One part per finger of a robot hand, 2,000 a year, holds the knuckle pivot and guides the screw drive that bends the finger. With the pivot as origin, x toward the wrist and z toward the palm, it takes a 2 mm pivot pin for a 10 mm wide finger root that swings 90 degrees (860 N toward the wrist), and a 2 mm pin at (−4.8, −0.5) for a 2 mm thick bar that pulls with 280 N; a 6 mm wide nut slides on the screw axis z = 5.8, pulling a link with a 6.8 mm wide head. A frame lies on it at z = 9 from x = 15 to 40.3, in a bed 13.2 mm wide with M2 screws at x = 19 and 37, y = ±4.7, a bearing plate closes it at x = 48 with M1.6 screws at (4.6, 3.2) and (−4.6, −3.2) about the screw and an 8 × 3.5 mm thrust bearing before it, and a motor lies below z = 0.8 from x = 14.5 back.

Pivot and screw must stay in line under 860 N, so fork and drive housing are one piece, milled from 7075 and anodised.

- **Fork:** 10.2 mm between cheeks gives the root 0.1 mm a side. The 13 mm body leaves cheeks of 1.4 mm, and the pin presses on them with 860 / (2 × 1.4 × 2) = 154 MPa, which 7075 carries.
- **Nose:** a 6 mm wide lug reaches out from between the cheeks and holds the bar's pin. A 2.1 mm slot takes the bar, and slots beside it let the finger root pass.
- **Channel:** 6.08 mm wide with its floor at z = 2.7. It is open on top, where the frame becomes the fourth wall, so a plain cutter reaches it and the nut drops in.
- **Rear end:** an 8.1 mm bore, 3.8 mm deep, seats the bearing. The block rises to z = 10.7 there, so it wraps the bearing except where the channel is open.
- **Underside:** at z = 0.9 it clears the motor by 0.1 mm.

CAD program (build123d, mm):

```python
"""Knuckle carrier. The knuckle's fork and the housing of its drive, in one piece."""

import math
from build123d import *

PIN = 2
PLAY = 0.1  # a side, in forks
BOSS = 2.1  # radius of a lug round a pin
CLEVIS_GAP = 2.1
LEAD_IN = 0.3
THRUST_W = 3.5
THRUST_SEAT = 8.1
NUT_PLAY = 0.08
PISTON_W = 6
PLATE_HOLES = [(4.6, 3.2), (-4.6, -3.2)]  # about the lead screw
PLATE_HOLE_DEPTH = 5
BAR_ROOT = (-4.8, -0.5)  # the tip curls slowly at first, so 5 kg on the open finger pulls the screw with 580 N
NOSE_FOOT = (1.8, -1.7)  # rear end and top of the foot under that pin's lug
SCREW_Z = 5.8
HEAD_W = 6.8
FINGER_W, ROOT_W, CLEVIS_W = 13, 10, 6
FORK_FRONT, FORK_BACK, FORK_TOP, FORK_FLOOR, FORK_BOTTOM = -2.5, 9.5, 6.6, -3.2, -5.2
DECK_FROM, DECK_TO, DECK_Z, CARRIER_BOTTOM, BLOCK_TOP, CARRIER_END = 15, 42, 9, 0.9, 10.7, 48
CHANNEL_W, CHANNEL_FLOOR = PISTON_W + NUT_PLAY, 2.7
CARRIER_HOLES = [(x, y) for x in (19, 37) for y in (-4.7, 4.7)]
CUT = Mode.SUBTRACT


def span(x0, x1, y0, y1, radius=0, mode=Mode.ADD):
    """A rectangle by its edges, in the open sketch."""
    with Locations(((x0 + x1) / 2, (y0 + y1) / 2)):
        return RectangleRounded(x1 - x0, y1 - y0, radius, mode=mode) if radius else Rectangle(x1 - x0, y1 - y0, mode=mode)


def discs(points, d, mode=Mode.ADD):
    """Circles of diameter d, in the open sketch."""
    with Locations(*points):
        return Circle(d / 2, mode=mode)


def outline(*corners):
    """A face from corners (x, y) or (x, y, radius), facing +z."""
    points = [Vector(*c[:2]) for c in corners]
    turns = []
    for k, c in enumerate(corners):
        p, r = points[k], c[2] if len(c) > 2 else 0
        a, b = (points[k - 1] - p).normalized(), (points[(k + 1) % len(points)] - p).normalized()
        half = math.radians(a.get_angle(b)) / 2
        turns.append([p + a * (r / math.tan(half)), p + (a + b).normalized() * (r / math.sin(half) - r), p + b * (r / math.tan(half))] if r else [p])
    return closed(turns)


def belt(*circles):
    """The face inside a belt round circles ((x, y), radius), listed anticlockwise; radius 0 is a corner."""
    normals = []
    for (p, r), (q, s) in zip(circles, circles[1:] + circles[:1]):
        normals.append(math.atan2(q[1] - p[1], q[0] - p[0]) - math.acos((r - s) / math.dist(p, q)))
    turns = []
    for k, (p, r) in enumerate(circles):
        start, wrap = normals[k - 1], (normals[k] - normals[k - 1]) % math.tau
        turns.append([Vector(p[0] + r * math.cos(start + wrap * f), p[1] + r * math.sin(start + wrap * f)) for f in ((0, 0.5, 1) if r else (0,))])
    return closed(turns)


def closed(turns):
    """Joins corners and three-point arcs by straight lines."""
    edges = []
    for before, turn in zip(turns[-1:] + turns, turns):
        edges.append(Edge.make_line(before[-1], turn[0]))
        if len(turn) == 3:
            edges.append(Edge.make_three_point_arc(*turn))
    face = Face(Wire(edges))
    return face if face.normal_at().Z > 0 else -face


inner, chin = ROOT_W / 2 + PLAY, FORK_BACK + 1.5
with BuildPart() as carrier:
    with BuildSketch(Plane.XZ):
        add(outline((FORK_FRONT, FORK_BOTTOM, 2), (chin, FORK_BOTTOM, 1), (chin, CARRIER_BOTTOM, 2.1), (CARRIER_END, CARRIER_BOTTOM), (CARRIER_END, BLOCK_TOP), (DECK_TO, BLOCK_TOP),
                    (DECK_TO, DECK_Z), (DECK_FROM, DECK_Z), (DECK_FROM, FORK_TOP), (FORK_FRONT, FORK_TOP, 1.5)))
    extrude(amount=FINGER_W / 2, both=True)
    with BuildSketch(Plane.XY.offset(FORK_FLOOR)):  # fork
        span(FORK_FRONT - 3, FORK_BACK, -inner, inner, 1.6)
    extrude(amount=20, mode=CUT)
    with BuildSketch(Plane.XZ):  # nose for the coupling bar
        add(belt((BAR_ROOT, BOSS), ((FORK_FRONT - 1.5, FORK_BOTTOM), 0), ((FORK_FRONT, FORK_BOTTOM), 0), ((FORK_FRONT, BAR_ROOT[1] + BOSS), 0)))
        span(FORK_FRONT, NOSE_FOOT[0], FORK_BOTTOM, NOSE_FOOT[1])
    extrude(amount=CLEVIS_W / 2, both=True)
    with BuildSketch(Plane.XY.offset(CHANNEL_FLOOR)):  # slots in and beside the nose
        for y, end in ((0, -1.2), (inner - CLEVIS_GAP / 2, NOSE_FOOT[0] + 2), (CLEVIS_GAP / 2 - inner, NOSE_FOOT[0] + 2)):
            with Locations((end - 5, y)):
                SlotOverall(10, CLEVIS_GAP)
    extrude(amount=-10, mode=CUT)
    with BuildSketch(Plane.XY.offset(CHANNEL_FLOOR)):  # room for the link's head, and the nut's channel
        span(0, DECK_FROM, -HEAD_W / 2 - 0.3, HEAD_W / 2 + 0.3, 1.6)
        span(FORK_BACK, CARRIER_END, -CHANNEL_W / 2, CHANNEL_W / 2)
    extrude(amount=10, mode=CUT)
    with Locations(Plane.YZ.offset(CARRIER_END)):  # seat of the front thrust bearing, threads for the motor's plate
        with Locations((0, SCREW_Z)):
            Hole(THRUST_SEAT / 2, THRUST_W + LEAD_IN)
            with Locations(*PLATE_HOLES):
                Hole(1.6 / 2, PLATE_HOLE_DEPTH)
    with Locations(*[(x, y, DECK_Z) for x, y in CARRIER_HOLES]):
        Hole(2 / 2)
    with BuildSketch(Plane.XZ):
        discs([(0, 0), BAR_ROOT], PIN)
    extrude(amount=FINGER_W, both=True, mode=CUT)

result = carrier.part
```
